Please design the foot for the open end of a drone's skid. The aircraft stands on four of them, and each closes its tube end against mud.

The skid is a level tube, 16 mm outside and 14 inside, cut square and not drilled. Its axis must stand 14 mm above the ground. The nearest fitting on it is 97 mm from the tube's end, which is the datum. A hard landing puts 45 N on each foot, and sliding landings try to drag it off. It goes on by hand without glue and must come off again for repair. Expect sun, ozone, frost and wet grass. 8,000 a year.

Sun and ozone point to EPDM, and a foot that grips by itself points to rubber anyway. The axis height fixes the outside at 28 mm.

The cap is 26 mm long: 22 mm over the tube and a 4 mm closed end. A plain tight bore would be hard to push on by hand. Instead eight ribs, 2.2 mm wide, stand inside a 22 mm hollow and leave a 15 mm bore. The 16 mm tube squeezes each rib by 0.5 mm of its 3.5 mm height, and the space between them lets the rubber move aside. A cone at the mouth opens to 17 mm, to start the tube.

The spaces between the ribs are eight channels, 3 mm deep and open at the mouth. If they ran the full 22 mm, they would bring mud to the tube's end, which only butts against the rubber. So the hollow stops at 18 mm, and a plain 15 mm ring, 4 mm long, seals round the tube next to the closed end. It is kept that short because a plain bore is hard to push on. A cone 1 mm long, from 17 to 15 mm, leads the tube into the ring. It is cut only between the ribs, since behind them it would hold the core pin.

The outer edges are rounded to 2.5 mm, and three grooves 0.9 mm deep run round the outside. The halves of the press mould part along the axis, so the grooves come free, and a core pin forms the ribbed bore.

The model, in build123d:

```python
"""Skid cap. Its mouth is at z = 0; the tube's end comes to z = 22."""

from build123d import *

LEAD_IN = 0.5
LEG_D = 16
CAP_D, CAP_L, CAP_END, CAP_EDGE = 28, 26, 4, 2.5
CAP_GROOVE_D, CAP_GROOVE_DEPTH, CAP_GROOVE_PITCH, CAP_GROOVES = 2.4, 0.9, 7.5, 3
CAP_BORE = LEG_D - 1  # over the ribs and through the ring; the skid squeezes both
CAP_HOLLOW_D, CAP_RIB, CAP_RIBS = 22, 2.2, 8
CAP_RING = 4  # plain, next to the closed end: it keeps mud from the skid's end
BASE = (Align.CENTER, Align.CENTER, Align.MIN)

with BuildPart() as hollow:  # between the ribs that grip the skid; a cone at its inner end leads the skid into the ring
    Cylinder(CAP_HOLLOW_D / 2, CAP_L - CAP_END - CAP_RING, align=BASE)
    with Locations((0, 0, CAP_L - CAP_END - CAP_RING)):
        Cone(CAP_BORE / 2 + 2 * LEAD_IN, CAP_BORE / 2 - LEAD_IN, 3 * LEAD_IN, align=BASE)
    with PolarLocations(CAP_HOLLOW_D / 2, CAP_RIBS):  # the ribs pass through the cone too, so that the core pin draws out
        Box(CAP_HOLLOW_D - CAP_BORE + 2, CAP_RIB, CAP_L, align=BASE, mode=Mode.SUBTRACT)

with BuildPart() as cap:
    Cylinder(CAP_D / 2, CAP_L, align=BASE)
    fillet(cap.edges().filter_by(GeomType.CIRCLE), CAP_EDGE)
    with BuildSketch(Plane.XZ):  # grooves round the outside
        with Locations((CAP_D / 2 + CAP_GROOVE_D / 2 - CAP_GROOVE_DEPTH, CAP_L / 2)):
            with GridLocations(0, CAP_GROOVE_PITCH, 1, CAP_GROOVES):
                Circle(CAP_GROOVE_D / 2)
    revolve(axis=Axis.Z, mode=Mode.SUBTRACT)
    add(hollow.part, mode=Mode.SUBTRACT)
    Cylinder(CAP_BORE / 2, CAP_L - CAP_END, align=BASE, mode=Mode.SUBTRACT)
    Cone(CAP_BORE / 2 + 2 * LEAD_IN, CAP_BORE / 2 - LEAD_IN, 3 * LEAD_IN, align=BASE, mode=Mode.SUBTRACT)

result = cap.part
```
